The hub of a sweeper's corner brush. It turns at 150 rpm close to the floor and throws dirt toward the suction mouth. 4,000 a year.

Heights are above the floor.
- Motor shaft: vertical, 6 mm, tip at 38 mm, with a flat 2.5 mm from its axis over the last 15 mm and an M3 thread in the tip.
- The motor's 12 mm bearing boss ends at 54 mm. Three screw heads on a 15.5 mm radius reach down to 56 mm.
- Three bristle tufts with 2.5 mm stems are to touch the floor about 64 mm from the axis and trail out to 80 mm.
- The hub itself must stay at least 15 mm above the floor, to pass door strips.
- Peak torque 0.8 N m, when a tuft catches on carpet.
- Hair and threads must not wind onto the shaft.
- Worn brushes are changed from below.

Hair is the main enemy, so the hub is a double cup. An inner sleeve grips the shaft. Round it stands an outer wall, 24 mm across, that rises 2 mm above the sleeve, to the level of the motor's boss. A hair has to climb over that wall before it reaches the shaft.

Below, a skirt widens to 49 mm and ends 18 mm above the floor. Three thickened sockets inside it hold the tufts. Their 2.6 mm holes slope down by half their outward run, starting 26.5 mm up at 14 mm radius, which brings the bristles to the floor at 64 mm. The stems are glued.

The shaft's flat drives over 14 mm. At 0.8 N m it presses with about 30 MPa on average and 60 MPa at its edge, which suits PA6-GF30 and would soon round out a softer plastic. For this the hub's bore and flat run without draft, 3.02 and 2.52 mm from the axis over the whole 14 mm. A draft of 0.55 degrees would open both by 0.13 mm toward the top, and the lower end would take most of the load: with only 5 mm bearing, the edge would see some 175 MPa, which crushes the plastic. The mould's core is polished lengthwise, and an ejector sleeve on the inner sleeve's rim pushes the hub off it. One M3 screw from below, through a 3 mm floor, holds the hub, so a change takes one tool.

The model, in CadQuery:

```python
"""Brush hub."""

import math
import cadquery as cq


def spun(profile):
    """A (radius, height) profile revolved about the Z axis."""
    return cq.Workplane("XZ").polyline(profile).close().revolve(360, (0, 0, 0), (0, 1, 0))


FERRULE = (2.6, 14)  # hole, depth
drilled = True

part = spun([(1.7, 35), (4, 35), (21.5, 27), (22, 18), (24.5, 18), (24, 28.6), (12.4, 33.9), (12, 54), (10.4, 54), (10, 37), (5.9, 38), (5.6, 52), (3.02, 52), (3.02, 38), (1.7, 38)])  # the cup is a hair shield

# flat for the D shaft; it and the bore have no draft, so that the whole length drives
part = part.union(cq.Workplane("XY", origin=(3.52, 0, 38)).rect(2, 4.6).extrude(14))

more = 16 * math.tan(math.radians(0.55))
socket = (
    cq.Workplane("XY", origin=(17, 0, 18))
    .rect(12, 4.2)
    .workplane(offset=16)
    .rect(12 + 2 * more, 4.2 + 2 * more)
    .loft(ruled=True)
    .intersect(spun([(5, 17), (23, 17), (23, 27.8), (5, 36)]))
)
for angle in (0, 120, 240):
    part = part.union(socket.rotate((0, 0, 0), (0, 0, 1), angle))

if drilled:
    d, depth = FERRULE
    tuft = cq.Workplane(cq.Plane((14, 0, 26.5), (0, 1, 0), (1, 0, -0.5))).circle(d / 2).extrude(depth)
    for angle in (0, 120, 240):
        part = part.cut(tuft.rotate((0, 0, 0), (0, 0, 1), angle))

result = part
```
